A ball bearing's inner ring has a radial hole through which its balls are loaded. Something must close that hole for good, yet let a workshop open it again.

Radii are from the bearing's axis:
- The hole is 24 mm in diameter and runs from the ring's bore at 72.5 mm to the raceway. Its first 1.1 mm is a lead-in for the O-ring, which narrows at 30 degrees a side from 25.3 mm.
- Balls of 20 mm pass its outer end on a 111 mm radius. Their groove is a pointed arch of 10.4 mm arcs, touching at 45 degrees.
- The ring's outer face is at 110.45 mm; nothing may pass it.
- A 10 mm pin, parallel to the bearing's axis, crosses the hole at 86 mm.
- An O-ring of 20 × 2 mm must keep grease from the bore.
- It can be reached only from the bore.

5,000 are needed a year.

An edge standing into the raceway would be struck by every ball. So the plug carries the groove across its end, but 0.2 mm deeper than the ring's. Balls then cross it unloaded, and it can stay soft.

It is turned from 42CrMo4 bar to 23.95 mm, which slides in with 0.05 mm of play. It reaches from the bore to 110 mm radius, just short of the ring's face. The groove is milled across the end.

The pin's eye is reamed to 10.03 mm, free on the pin, and also keeps the groove in line with the raceway. The O-ring lies 4.5 mm from the inner end, in a groove 1.6 mm deep that squeezes it by a fifth. An M5 thread in that end takes a screw to set or draw the plug.

The model, in FreeCAD:

```python
"""Filling plug. Along z from the end that lies in the ring's bore; the other end is the raceway's soft spot, relieved so that balls pass it unloaded."""

import math

import FreeCAD as App
import Part
from FreeCAD import Vector

THREADS = {5: (0.8, 4.2), 6: (1, 5), 8: (1.25, 6.8), 10: (1.5, 8.5), 14: (2, 12), 16: (2, 14)}  # ISO 261: pitch, tap drill
BORE = 145
RACE_D = 222
BALL_D = 20
ARCH_R = 10.4
BALL_PLAY = 0.02
ARCH_SHIFT = (ARCH_R - BALL_D / 2 - BALL_PLAY) / math.sqrt(2)
PLUG_D, PLUG_PLAY, PLUG_END, PLUG_RELIEF, PLUG_RING_AT = 24, 0.05, 110, 0.2, 4.5
PULLER, PULLER_DEPTH = 5, 5  # thread by which the plug is set and drawn
PIN_R = 86
PIN_EYE = 10.03
PLUG_RING = (20, 2)


def half_section(*points):
    """The face that is revolved about z, through (radius, z)."""
    corners = [Vector(r, 0, z) for r, z in points]
    return Part.Face(Part.makePolygon(corners + corners[:1]))


def tapped(d, depth, spare=3):
    """A blind thread, drilled some pitches deeper."""
    pitch, drill = THREADS[d]
    return Part.makeCylinder(d / 2, depth).fuse(Part.makeCylinder(drill / 2, depth + spare * pitch))


def gland(ring, z):
    """Corners of the groove under a face at z that squeezes an O-ring by a fifth."""
    bore, cord = ring
    inner, outer, floor = bore / 2, bore / 2 + 1.4 * cord, z - 0.8 * cord
    return [(inner, z), (inner, floor), (outer, floor), (outer, z)]


def arch_apex(radius):
    return math.sqrt(radius**2 - ARCH_SHIFT**2) - ARCH_SHIFT


def raceway(relief=0):
    """Two pointed arches that touch the ball at 45 degrees."""
    r, apex = RACE_D / 2, arch_apex(ARCH_R + relief)
    apexes = [Vector(r - apex, 0, 0), Vector(r, apex, 0), Vector(r + apex, 0, 0), Vector(r, -apex, 0)]
    touch = (ARCH_R + relief) / math.sqrt(2) - ARCH_SHIFT
    middles = [Vector(r + x * touch, y * touch, 0) for x, y in ((-1, -1), (-1, 1), (1, 1), (1, -1))]
    arcs = [Part.Arc(apexes[k - 1], middles[k], apexes[k]).toShape() for k in range(4)]
    return Part.Face(Part.Wire(arcs))


PLUG_GLAND = [(r, z + PLUG_RING_AT - 0.7 * PLUG_RING[1]) for z, r in gland((0, PLUG_RING[1]), PLUG_D / 2)]

plug = Part.makeCylinder((PLUG_D - PLUG_PLAY) / 2, PLUG_END - BORE / 2)
race = raceway(PLUG_RELIEF).revolve(Vector(0, 0, 0), Vector(0, 1, 0), 360)
plug = plug.cut(race.translated(Vector(0, 0, -BORE / 2)))
plug = plug.cut(Part.makeCylinder(PIN_EYE / 2, 2 * PLUG_D, Vector(0, -PLUG_D, PIN_R - BORE / 2), Vector(0, 1, 0)))
plug = plug.cut(half_section(*PLUG_GLAND).revolve(Vector(0, 0, 0), Vector(0, 0, 1), 360))
plug = plug.cut(tapped(PULLER, PULLER_DEPTH, 1.5))

result = plug.removeSplitter()
Part.show(result)
```
